Rear panel of a mains-powered lab instrument, 1,000 a year. Seen from behind; x from the middle, y upward from the shell's lower edge.

It closes a shell opening 300 wide at the foot, up to y 184, from inside. M4 shell screws come from outside at x ±158, y 25, 100, 175; nobody can reach behind then. A chassis lip with M4 nuts lies behind at x −100, 0, 100, y 17. The base's wall ends at y 4.5, and hands can touch the plate's lower edge.

It carries:
- 80 mm fan at (0, 135), M4 holes 71.5 apart
- supply, 340 g, M3 at (78.5, 138.5) and (111.5, 138.5)
- C14 inlet at (114, 42), body 27 x 19.5, M3 screws 40 apart, pushed with 40 N
- snap-in switch at (35, 42), 19 x 12.8
- fuse holder (68, 42) and socket (−80, 42), both 12 with 11 flats
- 8 mm jack (−120, 42)
- earth stud (149, 40)

No 12 mm finger may pass.

Everything here mounts on one plane, which has to be earthed, so a flat blank of 1.5 mm galvanised steel is enough. It is laser cut, which makes the many odd cut-outs cost no tooling.

The plate is 330 x 191. It laps the shell's opening by 15 a side at the foot and 12 at the top, which leaves room for the shell's screws. Their 5.4 holes take pressed-in M4 nuts, since nobody can hold a loose nut there. The inlet has pressed-in M3 nuts too.

Fuse holder and socket sit in 12.3 holes with flats 11.2 apart, so they can't turn as their nuts are tightened. The switch snaps into 19.2 x 13.

Before the fan are nine slots, 60 x 4, at 6.5 pitch. They pass air but no finger, and keep 2.5 mm bars between them.

The outer lower edge is ground to a 0.5 bevel, because a hand can reach it.

CAD program (OpenSCAD, mm):

```openscad
// Rear plate.

$fn = 96;

SKIRT_Z = 20;
SHEET = 1.5;
CHASSIS_Z = 25;
REAR_W = 330;
REAR_Y0 = CHASSIS_Z - SKIRT_Z;
REAR_Y1 = 196;
EDGE_BREAK = 0.5;
LIP_SCREWS = [for (x = [-100, 0, 100]) [x, 17]];
SHELL_SCREWS = [for (x = [-158, 158], y = [25, 100, 175]) [x, y]];
EARTH = [149, 40];
INLET = [114, 42];
FUSE = [68, 42];
SWITCH = [35, 42];
INTERLOCK = [-80, 42];
JACK = [-120, 42];
SUPPLY = [95, 125];
FAN = [0, 135];
INLET_SCREWS = [for (x = [-20, 20]) INLET + [x, 0]];
SUPPLY_HOLES = [for (x = [-16.5, 16.5]) [x, 13.5]];
FAN_PITCH = 71.5;
FILTER_W = 62;
FAN_HOLES = [for (x = [-1, 1], y = [-1, 1]) [x, y] * FAN_PITCH / 2];
SUPPLY_SCREWS = [for (p = SUPPLY_HOLES) SUPPLY + p];
FAN_SCREWS = [for (p = FAN_HOLES) FAN + p];

module rounded_rectangle(w, h, r) {
    offset(r = r)
        square([w - 2 * r, h - 2 * r], center = true);
}

module slot(length, width) {
    hull()
        for (x = [-1, 1])
            translate([x * (length - width) / 2, 0])
                circle(d = width);
}

module grille() {
    for (i = [-4:4])
        translate([0, i * 6.5])
            slot(FILTER_W - 2, 4);
}

// Round holes of one diameter.
module holes(d, places) {
    for (p = places)
        translate(p)
            circle(d = d);
}

// A round with two flats, against turning.
module flatted(d, flats) {
    intersection() {
        circle(d = d);
        square([flats, d + 1], center = true);
    }
}

module outline() {
    difference() {
        translate([0, (REAR_Y0 + REAR_Y1) / 2])
            rounded_rectangle(REAR_W, REAR_Y1 - REAR_Y0, 3);
        holes(5.4, SHELL_SCREWS);
        holes(4.8, concat(LIP_SCREWS, FAN_SCREWS));
        holes(4.2, INLET_SCREWS);
        holes(3.6, SUPPLY_SCREWS);
        holes(4, [EARTH]);
        holes(8.2, [JACK]);
        for (p = [FUSE, INTERLOCK])
            translate(p)
                flatted(12.3, 11.2);
        translate(FAN)
            grille();
        // cut-out for a C14 inlet
        translate(INLET)
            rounded_rectangle(27.5, 20, 2);
        translate(SWITCH)
            square([19.2, 13], center = true);
    }
}

difference() {
    translate([0, 0, -SHEET])
        linear_extrude(height = SHEET)
            outline();
    // the lower edge, the only one that the shell leaves open to the hand, is broken
    translate([0, REAR_Y0, 0])
        rotate([90, 0, 90])
            linear_extrude(height = 2 * REAR_W, center = true)
                circle(r = EDGE_BREAK, $fn = 4);
}
```
